A small camera rides on a robot arm in classrooms, in a case through which pupils should see the board. This is the case's rear panel. It carries the board and is itself screwed to the arm. Datum: panel centre, seen from the front, x right, y up.

- Four case walls, 2 mm thick, stand on it and are located by tabs 7 mm long. Side walls: centred at x ±21.9, tabs at y ±15. Top and bottom walls: centred at y ±24.4, tabs at x ±15.
- Arm bracket: M3 at x ±6.6, y -20.
- Board, 5 mm in front: M3 at x ±16, y -13.5, and M2 at x ±8.3, y 12.5.
- From behind, users must reach a lead plug (4.4 x 9.8 mm) at (-13, 0), a micro-USB plug (moulding up to 8.5 x 10.6 mm) at (15, 5.5) and a small reset-type button at (8, -10), which must not be pressed by accident.
- The camera weighs about 35 g. Make 1,000 a year.

Pupils must see the board, and the panel is flat with many openings, so it is laser-cut from 2 mm clear acrylic. At this volume that needs no mould.

The outline is 49 x 54 mm with 3 mm corners. It leaves 1.6 mm outside the walls, enough to close the slots all round. Each slot is 7.2 x 2.2 mm, so a tab goes in with 0.2 mm of play and the cement fills the rest.

The lead plug gets a window of 8 x 14 mm, with about 2 mm round it for the fingers' grip. The micro-USB window is 9 x 11.6 mm and passes the largest moulding. The button has only a 2 mm hole, so it takes a pin to press it.

Screw holes are 3.4 mm for M3 and 2.4 mm for M2. Eight further 4 mm holes stand in two rows at 6.6 mm pitch.

CAD program (OpenSCAD, mm):

```openscad
// Camera back.

$fn = 96;

M3_FREE = 3.4;
M2_FREE = 2.4;
WINDOW_R = 1;
ACRYLIC = 2;
TAB_PLAY = 0.2;
LEDGE = 1.6;
CAM_W = 49;
CAM_H = 54;
CAM_R = 3;
CAM_PITCH = 6.6;
CAM_ROW = 20;
CAM_HOLE = 4;
CAM_HOLES = 5;
CAM_SCREWS = [[-CAM_PITCH, -CAM_ROW], [CAM_PITCH, -CAM_ROW]];
CAM_TAB = 7;
CAM_TAB_X = 15;
CAM_TAB_Y = 15;
CAM_SIDE_X = CAM_W / 2 - LEDGE - ACRYLIC / 2;
CAM_EDGE_Y = CAM_H / 2 - LEDGE - ACRYLIC / 2;
VISION_SCREWS = [[-16, -13.5], [16, -13.5]];
VISION_EYES = [[-8.3, 12.5], [8.3, 12.5]];
CAM_SOCKET = [-13, 0];
CAM_PLUG_WINDOW = [8, 14];
MICRO_AT = [15, 5.5];
MICRO_WINDOW = [9, 11.6];  // passes the largest micro-B moulding, 8.5 x 10.6
BOOT_AT = [8, -10];  // a pin through the back holds the button that starts the USB loader
BOOT_HOLE = 2;

module rounded_rectangle(size, r) {
    offset(r = r)
        square([size[0] - 2 * r, size[1] - 2 * r], center = true);
}

module holes(points, d) {
    for (p = points)
        translate(p)
            circle(d = d);
}

module camera_plate() {
    row_holes = [for (i = numbers(CAM_HOLES), y = [-CAM_ROW, CAM_ROW]) [i * CAM_PITCH, y]];

    difference() {
        rounded_rectangle([CAM_W, CAM_H], CAM_R);
        for (x = [-1, 1], y = [-1, 1]) {
            translate([x * CAM_TAB_X, y * CAM_EDGE_Y])
                square([CAM_TAB + TAB_PLAY, ACRYLIC + TAB_PLAY], center = true);
            translate([x * CAM_SIDE_X, y * CAM_TAB_Y])
                square([ACRYLIC + TAB_PLAY, CAM_TAB + TAB_PLAY], center = true);
        }
        holes([for (hole = row_holes) if (!contains(CAM_SCREWS, hole)) hole], CAM_HOLE);
        holes(concat(CAM_SCREWS, VISION_SCREWS), M3_FREE);
    }
}

function numbers(count) = [-floor(count / 2) : floor(count / 2)];

function contains(points, point) = len([for (p = points) if (p == point) p]) > 0;

module back() {
    linear_extrude(height = ACRYLIC)
        difference() {
            camera_plate();
            translate(CAM_SOCKET)
                rounded_rectangle(CAM_PLUG_WINDOW, WINDOW_R);
            translate(MICRO_AT)
                rounded_rectangle(MICRO_WINDOW, WINDOW_R);
            translate(BOOT_AT)
                circle(d = BOOT_HOLE);
            holes(VISION_EYES, M2_FREE);
        }
}

back();
```
